- Holds the USB-C socket through which a drone is set up, at its tail between two plates 20 mm apart.
- Datum: axis of a round fuselage post on top of the lower plate; x toward the centre line, y aft, z up.
- Post: 5.5 mm across, full height between the plates.
- Upper plate: 2.5 mm thick, with a 4.5 mm hole at x 15, y -2. Both plates end at y 5.5.
- Socket: body 14 wide, 7.5 high and 16 mm long, centred at x 15, z 7.5, with its mouth at y 8.5. Its lead, 2 mm thick, leaves forward.
- Load: 20 N of push and pull from a plug.
- It goes in before the upper plate is fitted. No screws are free for it.
- 100 a year.

With no screw to spare, the holder locates on what is there. A ring 5 mm high slips over the post with 0.5 mm of play, and a 4 mm peg on top stands in the upper plate's hole. Post and peg together stop it turning, and the plates keep it from lifting. The block is 19.75 mm high, so the upper plate closes without squeezing it.

The socket slides in from behind, into a pocket of 14.3 x 7.8 mm, and is glued. A 2 mm wall at the pocket's end takes the push of a plug, so the glue does not. A slot of 9 x 4.5 mm in that wall passes the lead.

The peg lies in line with the socket and takes most of the 20 N: over 12.6 mm² that is 1.6 MPa. PA12 carries it easily, and printing makes block, ring and peg in one piece.

The model, in build123d:

```python
"""Port holder. Slips over the starboard tail post; its peg in the top plate keeps it from turning.
Drawn where it sits in the drone: the brief's datum lies at x -40, y 109.5, z 19.5, with its axes the same way round."""

from build123d import *

LEAD_IN = 0.4
PRINT_PLAY = 0.5
GLUE_PLAY = 0.3
FOOT_H = 17
PLATE_T = 2.5
POST_D = 5.5
POST_H = 20
Z_FLOOR = FOOT_H + PLATE_T
Z_ROOF = Z_FLOOR + POST_H
TAIL_Y = 115
TAIL_POST = (40, 109.5)
USB_AT, USB_Y, USB_BODY = (-25, 27), 118, (14, 16, 7.5)
PORT_DEEP, PEG_D = 15, 4
PORT_PEG = (USB_AT[0], TAIL_Y - PORT_DEEP / 2)


def across_y(y=0):
    """A plane square to y, with x and z as its own axes; it faces forward."""
    return Plane.XZ.offset(-y)


x, z = USB_AT
with BuildPart() as holder:
    with BuildSketch(Plane.XY.offset(Z_FLOOR)):
        with Locations(PORT_PEG):
            RectangleRounded(22, PORT_DEEP, 1.5)
    extrude(amount=POST_H - PRINT_PLAY / 2)
    with Locations((*PORT_PEG, Z_ROOF)):
        Cylinder(PEG_D / 2, 2 * (PLATE_T - PRINT_PLAY))
    chamfer(holder.faces().sort_by(Axis.Z)[-1].edges(), LEAD_IN)
    with BuildSketch(Plane.XY.offset(Z_FLOOR)):
        with Locations((-TAIL_POST[0] + 4, TAIL_POST[1])):
            SlotCenterToCenter(8, POST_D + 3.4)
    extrude(amount=POST_H / 4)
    with Locations((-TAIL_POST[0], TAIL_POST[1])):
        Hole((POST_D + PRINT_PLAY) / 2)
    with BuildSketch(across_y(USB_Y)):
        with Locations((x, z)):
            RectangleRounded(USB_BODY[0] + GLUE_PLAY, USB_BODY[2] + GLUE_PLAY, 2.1)
    extrude(amount=USB_BODY[1], mode=Mode.SUBTRACT)
    with BuildSketch(across_y(TAIL_Y)):  # the lead passes the back wall, which takes the push of a plug
        with Locations((x, z)):
            SlotOverall(9, 4.5)
    extrude(amount=PORT_DEEP, mode=Mode.SUBTRACT)

result = holder.part
```
